This is the outer cover of a benchtop centrifuge's lid: 2,000 a year, tooling written off over five years. Dimensions are from the rotor's axis and the top of the lid's steel plate.

The plate is 236 mm wide, with side flanges 18 high. Six 4 mm holes lie at x ±100 and ±40, 120 and 125 ahead, and at ±100, 53 behind. On the axis, hold down a window's shoulder, 28.5 up; its 27.7 mm spigot ends at 31.

The hinge pin is 10 up, 102 behind; the lid opens 90°. Two brackets, 47 wide at ±100.5, reach 18 up and 11 behind the pin, and air leaves between them. The deck is 10 below. The hood starts 146 ahead, 5 below, leaning 13° forward. Match the housing's sides: 271 apart behind, 251 in front. Height is free to 66.

Fingers lift it at the sides. Allow 60 N closing, and 50 N backward at the open front edge's middle. It is wiped with 70% ethanol and must not carry a flame.

The cover has to close round a steel plate, hold a window and clear the hinges. I mould it in flame-retardant PC-ABS: over 10,000 lids, each €10,000 of tooling costs €1.

Walls are mostly 3 mm. A raised tongue carries a dish down to the 28 mm window hole. The roof's underside there is 28.5 mm above the plate, so it traps the window's shoulder, and the spigot stays 0.5 mm below the dish floor.

Six cored bosses take screws through the plate. The 50 N push puts about 50 x 204 / 175 = 58 N on the front four, or 15 N each.

The roof's front edge follows the hood's lean with a 1.2 mm gap. Notches 5.5 mm high in both sides, added to the 5 mm slit over the deck, give fingers 10.5 mm. At the rear, openings 51 mm wide leave 2 mm on each side of the brackets, and the skirt between them is cut 15 mm high for the air.

With a full 3 mm roof the lid would scrape on the brackets as it opens. Near x ±120 their top rear edge passes 13.4 mm from the pin, and the roof's underside would be less than 0.1 mm further out, which moulding tolerance uses up. So the rear openings run forward under the roof to 6 mm ahead of the pin, and take up to 1 mm off its underside from x 115 to 126 on both sides. The brackets then swing 1 mm clear, and 2 mm of roof remains.

The part in build123d (millimetres):

```python
"""Lid shell. The rotor's axis is at y = 65, the top of the steel plate at z = 194; the front is toward -y."""

from functools import cache
from math import radians, tan
from build123d import *

HALF_W = 138.5
REAR = 175
SKIRT = 5
SPLAY, LEAN = 2.3, 0.9  # the sides close in toward the front and toward the top
HOOD_LEAN = 13
HOOD_Y, LID_GAP = -81, 1.2
CROWNS = {  # half sections (x, z) of the top of hood and lid, at two depths
    -180: [(0, 217), (60, 217.5), (83, 219), (96, 219.5), (109, 218), (121, 215.5), (145, 209)],
    185: [(0, 224.5), (62, 224.5), (86, 225.5), (100, 225.5), (119, 221), (135.5, 216.5), (145, 214)],
}
LID_WALL, LID_EDGE, NOTCH_Y, NOTCH_TOP = 3, 189, (-64, -20), 194.5
AXIS_Y = 65  # the rotor stands under the sight hole
DISH_D, SIGHT_D, SIGHT_Z = 54, 28, 225.5
TONGUE_ARC = [(-75, 217.5), (AXIS_Y, 232), (140, 232)]
LID_SCREWS = [(s * x, y) for s in (-1, 1) for x, y in ((100, -55), (40, -60), (100, 118))]
SHEET = 2
PLATE_Z = 192
PLATE_FRONT = -73
BRACKET_W = 47
BRACKET_Z = (146, 190, 212)
HINGE_X = 100.5
HINGE_Z = 204


def side_x(y, z):
    return HALF_W - (REAR - y) * tan(radians(SPLAY)) - (z - SKIRT) * tan(radians(LEAN))


def turned(*outline):
    """A solid of revolution about Z from corners (r, z), or (r, z, fillet)."""
    with BuildPart() as body:
        with BuildSketch(Plane.XZ):
            rounded(*outline)
        revolve()
    return body.part


def rounded(*corners):
    """Adds to the open sketch a polygon from corners (x, y), or (x, y, fillet)."""
    face = Face(Wire.make_polygon([c[:2] for c in corners]))
    for x, y, r in (c for c in corners if len(c) > 2):
        face = face.fillet_2d(r, [face.vertices().sort_by_distance((x, y))[0]])
    add(face if face.normal_at().Z > 0 else -face)


def both_sides(right):
    """The corners of an outline from those of its right half."""
    return [*right, *[(-x, *rest) for x, *rest in reversed(right) if x]]


@cache
def crown(drop=0):
    """All that lies under the top of hood and lid."""
    sections = []
    for y, half in CROWNS.items():
        top = [(-x, y, z - drop) for x, z in half[:0:-1]] + [(x, y, z - drop) for x, z in half]
        with BuildLine() as section:
            Spline(*top)
            Polyline(top[-1], (top[-1][0], y, 0), (top[0][0], y, 0), top[0])
        sections.append(section.wire())
    return Solid.make_loft(sections, ruled=True)


def hood_y(z):
    return HOOD_Y - (z - LID_EDGE) * tan(radians(HOOD_LEAN))


def tongue(drop=0):
    """The raised middle of the lid, which runs out toward the front."""
    with BuildPart() as body:
        for z, r in ((212, 68), (236, 42)):
            with BuildSketch(Plane.XY.offset(z - drop)):
                with BuildLine():
                    bow = CenterArc((0, AXIS_Y), r - drop / 2, -3, 186)
                    Polyline(bow @ 1, (8 - r + drop / 2, -70), (r - drop / 2 - 8, -70), bow @ 0)
                make_face()
        loft()
        with BuildSketch(Plane.YZ):
            with BuildLine():
                top = ThreePointArc(*[(y, z - drop) for y, z in TONGUE_ARC])
                Polyline(top @ 1, (TONGUE_ARC[2][0], 200), (TONGUE_ARC[0][0], 200), top @ 0)
            make_face()
        extrude(amount=80, both=True, mode=Mode.INTERSECT)
        fillet(body.edges().filter_by(lambda e: e.center().Z > 222), 10 - drop)
    return body.part


def lid_body(inset, front):
    """The lid as a solid lump, or with an inset the room in it; front(z) is its front face."""
    with BuildPart() as body:
        for z in (LID_EDGE, 240):
            rear = REAR - inset - (z - LID_EDGE) * tan(radians(LEAN))
            with BuildSketch(Plane.XY.offset(z)):
                rounded(*[(s * (side_x(y, z) - inset), y, 1) for s, y in ((1, front(z)), (1, rear), (-1, rear), (-1, front(z)))])
        loft()
        add(crown(inset), mode=Mode.INTERSECT)
        add(tongue(inset))
        with Locations((0, AXIS_Y, SIGHT_Z - inset)):  # the dish
            add(turned((0, 0), (SIGHT_D / 2 + inset, 0), (DISH_D / 2 + inset / 2 - 4, 3.5, 12), (DISH_D / 2 + inset / 2 + 5, 12), (0, 12)), mode=Mode.SUBTRACT)
    return body.part


@cache
def lid_outside():
    with BuildPart() as body:
        add(lid_body(0, lambda z: hood_y(z) + LID_GAP))
        with Locations((0, AXIS_Y, SIGHT_Z)):
            Cylinder(SIGHT_D / 2, 2 * LID_WALL + 2, mode=Mode.SUBTRACT)
    return body.part


@cache
def lid_room():
    with BuildPart() as room:
        add(lid_body(LID_WALL, lambda z: HOOD_Y - 15))
        fillet(room.edges().filter_by(lambda e: e.center().Z > 210 and (abs(e.center().X) > 110 or e.center().Y > 160)), 0.9)
        with BuildSketch(Plane.YZ):  # front wall, set back under the top's edge
            rounded((PLATE_FRONT - 4, LID_EDGE), (PLATE_FRONT - 2.2, LID_EDGE), (PLATE_FRONT - 1.7, 225), (PLATE_FRONT - 4.5, 225))
        extrude(amount=HALF_W, both=True, mode=Mode.SUBTRACT)
        with Locations(*[(x, y, PLATE_Z + SHEET) for x, y in LID_SCREWS]):  # bosses
            add(turned((1.45, 0), (3.5, 0), (3.85, 36), (1.1, 36)), mode=Mode.SUBTRACT)
        for s in (-1, 1):  # finger notches
            with BuildSketch(Plane.YZ.offset(s * (side_x(NOTCH_Y[0], LID_EDGE) - 6))):
                rounded((NOTCH_Y[0] - 0.5, LID_EDGE), (NOTCH_Y[1] + 0.5, LID_EDGE), (NOTCH_Y[1], NOTCH_TOP, 1), (NOTCH_Y[0], NOTCH_TOP, 1))
            extrude(amount=12 * s)
        with BuildSketch(Plane.XZ.offset(-REAR - 2)):  # the rear skirt is cut away for hinges and air
            outer, inner, top = HINGE_X + BRACKET_W / 2 + 2, HINGE_X - BRACKET_W / 2 - 2, BRACKET_Z[2] + 7
            rounded(*both_sides([(outer + 1, LID_EDGE), (outer, top - 2.2, 1), (outer - 8, top), (inner, top, 1), (inner - 0.5, HINGE_Z, 1)]))
        extrude(amount=LID_WALL + 13)  # past the pin: it thins the roof's sides, under which the brackets' top edges swing
        with BuildSketch(Plane.YZ):  # the rear corners are chamfered to swing over the deck
            rounded((REAR - 3, LID_EDGE), (REAR + 2, LID_EDGE), (REAR + 2, LID_EDGE + 5))
        extrude(amount=HALF_W, both=True)
    return room.part


with BuildPart() as shell:
    add(lid_outside())
    add(lid_room(), mode=Mode.SUBTRACT)

result = shell.part
```
